Lower punches of a tablet press slide along this rail to and from their first pressing, where a roller lifts them off it.

Origin: turret axis and top of the cam plate; angles the way the punches travel, 0° at the roller.
- Punches: hardened heads 31.6 mm across, flat over the middle 16 mm and domed outside it, on radius 250 at 0.785 m/s, oiled. They run level, 19.4 mm above the plate.
- The neighbouring tracks, radius 228 to 282, join at -21° and 35°.
- The plate ends at radius 212; M8 threads on radius 196 at -16°, 7° and 30°.
- Roller: 260 mm, rim 22 mm wide on radius 250. Its centre lies 99 to 110.3 mm below the plate's top and 4 to 7 mm past 0°.
- Punches are changed from below at 28.5°. A 32.9 mm plug closes that opening, with a lug screwed on at radius 275.
- The roller takes the pressing force; the rail bears the punches' weight and drag.
- 120 a year, two per press.

The heads slide here all day, so the rail should wear before the punches do. Bronze CuSn12 is softer than their hardened steel and runs well with oil. It is cast as a curved blank and milled all over.

The track is level at 19.4 mm. The roller's top never drops below 130 - 110.3 = 19.7 mm, so it always takes over the punch before pressing. A slot 24 mm wide lets its rim through with 1 mm on each side. The slot is straight and the punches' path curved. At 0° the heads' domed rims overlap both edges by 3.8 mm, but there the roller carries them. At the slot's ends the heads lie 12 mm or more over the inner edge, with over 4 mm of their flat, and clear of the outer one, so the inner edge alone carries them. Within 44 mm of 0° only their domed rim still bears on that edge, so they don't stay quite level: with the roller at its lowest they sink by up to 0.5 mm before it takes them over and lifts them to its top at 19.7 mm.

A round roller needs a longer opening lower down. The slot runs from -64.5 to 69 mm along the track, and a relief 16 mm deep from below extends it to -84.5 and 95.5 mm. The sliding surface so reaches 20 mm or more closer to the roller, over a 3.4 mm roof.

A 10 mm flange reaches inward over the plate for three M8 screws, as the track itself lies beyond the plate's edge. The 33 mm hole passes a punch head, and an M6 thread beside it holds the plug.

The model, in FreeCAD:

```python
"""Press rail, about the turret's axis; the top of the cam plate is at z = 992."""

import math
import FreeCAD as App
import Part
from FreeCAD import Vector

UP = Vector(0, 0, 1)


def sin(angle):
    return math.sin(math.radians(angle))


def cos(angle):
    return math.cos(math.radians(angle))


def polar(radius, angle, about=(0, 0)):
    return about[0] + radius * cos(angle), about[1] + radius * sin(angle)


CLEAR = {3: 3.4, 4: 4.5, 5: 5.5, 6: 6.6, 8: 9, 10: 11, 12: 13.5, 16: 17.5, 20: 22}  # ISO 273
PITCH = {3: 0.5, 4: 0.7, 5: 0.8, 6: 1, 8: 1.25, 10: 1.5, 12: 1.75, 16: 2, 24: 3, 36: 4}
PITCH_R = 250
TABLE_Z = 1165
PUNCH_L = 133.6
EJECTED = 0.2
LOWER_LIFT = [(0, -20), (76, -20), (92, EJECTED), (100, EJECTED), (122, -21.5), (148, -21.5), (158, -20), (180, -20)]
SLOT_W = 24
TRACK_R = (228, 282)
CAM_Z = 992
CAM_FLANGE_R = 182
LOWER_CAMS = {"Press rail": (-21, 35), "Ejection cam": (35, 100), "Fill cam": (100, 159)}
CAM_FLANGE_T = 10
CAM_SCREW_R = 196
PLUG_ANGLE, PLUG_D, PLUG_SCREW = 28.5, 33, (25, 0)
ROLLER_SLOT, ROLLER_RELIEF, ROLLER_RELIEF_H = (-64.5, 69), (-84.5, 95.5), 16  # along the track, from 0 degrees; the relief's height
ROLLER_SETS = {"pre 1": (0, -27, 500, 452), "main 1": (60, 0, 400, 436), "pre 2": (180, -27, 500, 330), "main 2": (240, 0, 400, 436)}  # first the roller's angle; the other values are not used here


def core_size(d, pitch=None):
    return round(d - (pitch or PITCH[d]) + 0.01, 1)


def half_section(*points):
    """The (radius, z) outline of a turned piece."""
    corners = [Vector(r, 0, z) for r, z in points]
    return Part.Face(Part.makePolygon(corners + corners[:1]))


def sink(point, *profile):
    """A round hole with that (radius, depth) profile, going up from the point."""
    section = half_section((0, 0), *profile, (0, profile[-1][1]))
    return section.revolve(Vector(0, 0, 0), UP, 360).translated(point)


def tap(d, point, depth):
    """A blind thread; its core hole goes three pitches deeper."""
    return sink(point, (d / 2, 0), (d / 2, depth), (core_size(d) / 2, depth), (core_size(d) / 2, depth + 3 * PITCH[d]))


def ream(diameter, point, depth, lead_in=1):
    """A reamed or bored fit with its lead-in."""
    r = diameter / 2
    return sink(point, (r + lead_in, 0), (r, lead_in), (r, depth))


def window(u, v, radius, z, height):
    """A rounded rectangle between two values on each axis, extruded up from z."""
    box = Part.makeBox(u[1] - u[0], v[1] - v[0], height, Vector(u[0], v[0], z))
    upright = [e for e in box.Edges if e.BoundBox.ZLength > height / 2]
    return box.makeFillet(radius, upright)


def lift(law, angle):
    """The tip's height at an angle; ramps are harmonic."""
    angle %= 180
    for (a0, z0), (a1, z1) in zip(law, law[1:]):
        if angle <= a1:
            return z0 + (z1 - z0) * (1 - cos(180 * (angle - a0) / (a1 - a0))) / 2


def lower_track(angle, law=LOWER_LIFT):
    return TABLE_Z + lift(law, angle) - PUNCH_L


def cam_screws(arc):
    count = 2 if arc[1] - arc[0] < 30 else 3
    return [polar(CAM_SCREW_R, arc[0] + 5 + (arc[1] - arc[0] - 10) * k / (count - 1)) for k in range(count)]


def butted(arc):
    return arc[0] + 0.02, arc[1] - 0.02


def roller_slot(name):
    u = (PITCH_R - SLOT_W / 2, PITCH_R + SLOT_W / 2)
    return [
        window(u, span, 5.5, CAM_Z, height).rotated(Vector(0, 0, 0), UP, ROLLER_SETS[name][0])
        for span, height in ((ROLLER_SLOT, 50), (ROLLER_RELIEF, ROLLER_RELIEF_H))
    ]


arc = LOWER_CAMS["Press rail"]
start, end = butted(arc)

# track and flange in one section
section = half_section(
    (CAM_FLANGE_R, CAM_Z),
    (TRACK_R[1], CAM_Z),
    (TRACK_R[1], lower_track(0)),
    (TRACK_R[0], lower_track(0)),
    (TRACK_R[0], CAM_Z + CAM_FLANGE_T),
    (CAM_FLANGE_R, CAM_Z + CAM_FLANGE_T),
)
rail = section.rotated(Vector(0, 0, 0), UP, start).revolve(Vector(0, 0, 0), UP, end - start)

for x, y in cam_screws(arc):
    rail = rail.cut(Part.makeCylinder(CLEAR[8] / 2, CAM_FLANGE_T, Vector(x, y, CAM_Z)))

for slot in roller_slot("pre 1"):
    rail = rail.cut(slot)

plug = App.Placement(Vector(0, 0, 0), App.Rotation(UP, PLUG_ANGLE)) * App.Placement(Vector(PITCH_R, 0, CAM_Z), App.Rotation())
rail = rail.cut(ream(PLUG_D, plug.multVec(Vector(0, 0, 0)), 25, 0.5))
rail = rail.cut(tap(6, plug.multVec(Vector(*PLUG_SCREW, 0)), 12))

result = rail.removeSplitter()
Part.show(result)
```
